The arm carries an upright table leg round a pivot, 57° out from the frame and back. Datum: the pivot pin, 7.94 mm in diameter, at the arm's mid-height.

- The fixed block has fingers of 21.5 mm radius about the pin: one from z = −14.15 to 14.15, and two beyond z = ±44.85. Its sockets are 22.2 mm deep from the pin.
- The frame's face lies 21.5 mm behind the pin. The table top is at z = 62.5.
- The leg's face is 357 mm from the pin. Its mortise is 14 mm wide, 75 mm high and 56 mm deep, with two 8 mm pegs 30 mm in, at z = ±20.

A 150 N kick at the leg's foot gives 102 Nm of bending along the arm, or about 110 Nm of twist across it. Used daily. 480 a year.

Bending along the arm pulls on one finger and pushes on the other. Their centres are 59 mm apart, so each takes 102 / 0.059 = 1.7 kN. Ash, with its grain along the arm, suits that: 15 mm of wood beyond the pin hole shears at about 2 MPa.

The arm is 38 mm thick, 2.5 mm clear of the frame, and 119 mm deep, 3 mm below the top. Its two fingers are 29.3 mm high with 0.7 mm of play at each face. Its sockets are cut 22.2 mm from the pin, 0.7 mm clear of the block's fingers.

The tenon is 13.9 × 74.9 mm and 55 mm long, to fit the leg's mortise, and bends at 7.8 MPa. Twist is its weak side: 110 Nm gives about 26 MPa in shear, and ash shears at about 13 MPa, half of that, so the arm doesn't meet a full kick across it. No ash tenon that fits a 14 mm mortise does. The cure takes both parts together: a tenon 23.9 mm thick in a mortise 24 mm wide. The twist would then give 110,000 / (0.27 × 74.9 × 23.9²) = 9.5 MPa, and the leg's head, 43 mm thick there, would keep 9.5 mm of wood on each side. The mortise is fixed by the brief, so the lead engineer is asked to decide on widening both, and no arm should be made before that.

It is sawn, drilled from both edges and shaped on edge.

The model, in CadQuery:

```python
"""Swing arm."""

import cadquery as cq

DOWEL_D = 8
SWING_X = 482
HEAD = 70
APRON_DEPTH = 125
APRON_THICK = 27
# thick, width, length, outward, peg  # outward: off the arm's middle; peg: from the shoulder
ARM_TENON = (14, 75, 55, 0, 30)
PEG_ROWS = (-20, 20)
GLUE = 0.1
PLAY = 0.7
PIVOT_X = 90
ARM_THICK = 38
MIDDLE_FINGER, ARM_FINGER = 29, 30  # the fixed block's outer fingers take the rest of its depth
PIN_HOLE = 8.1
HEAD_ROOM = 3
KNUCKLE = HEAD - APRON_THICK  # the fixed block is as thick as the leg's head, which is notched round the frame
REACH = SWING_X - PIVOT_X
ARM_LENGTH, ARM_DEPTH = REACH - HEAD / 2, APRON_DEPTH - 2 * HEAD_ROOM
OUTER_FINGER = (APRON_DEPTH - MIDDLE_FINGER) / 2 - ARM_FINGER
ARM_SOCKETS = [(0, MIDDLE_FINGER + PLAY)] + [(way * (APRON_DEPTH - OUTER_FINGER) / 2, OUTER_FINGER + PLAY) for way in (-1, 1)]
SOCKET_FLOOR = KNUCKLE / 2 + PLAY  # from the pin


def tongue(thick, width, length, outward, peg):
    """Stands out along +x from its shoulder; the frame is to +y."""
    pegs = (
        cq.Workplane("XZ")
        .pushPoints([(peg, z) for z in PEG_ROWS])
        .circle(DOWEL_D / 2)
        .extrude(thick + abs(outward), both=True)
    )
    return (
        cq.Workplane("XY", origin=(0, -outward, 0))
        .box(length, thick - GLUE, width - GLUE, centered=(False, True, True))
        .cut(pegs)
    )


def knuckled(length, thick, depth, sockets):
    """Fingers of the arm's full thickness, rounded about a pin on the z axis."""
    end = (
        cq.Workplane("XY", origin=(0, 0, -depth / 2))
        .moveTo(0, -thick / 2)
        .lineTo(length, -thick / 2)
        .lineTo(length, thick / 2)
        .lineTo(0, thick / 2)
        .threePointArc((-thick / 2, 0), (0, -thick / 2))
        .close()
        .moveTo(0, 0)
        .circle(PIN_HOLE / 2)
        .extrude(depth)
    )
    for level, height in sockets:
        end = end.cut(cq.Workplane("XY", origin=(0, 0, level)).box(2 * SOCKET_FLOOR, thick, height))
    return end


result = knuckled(ARM_LENGTH, ARM_THICK, ARM_DEPTH, ARM_SOCKETS).union(
    tongue(*ARM_TENON).translate((ARM_LENGTH, 0, 0))
)
```
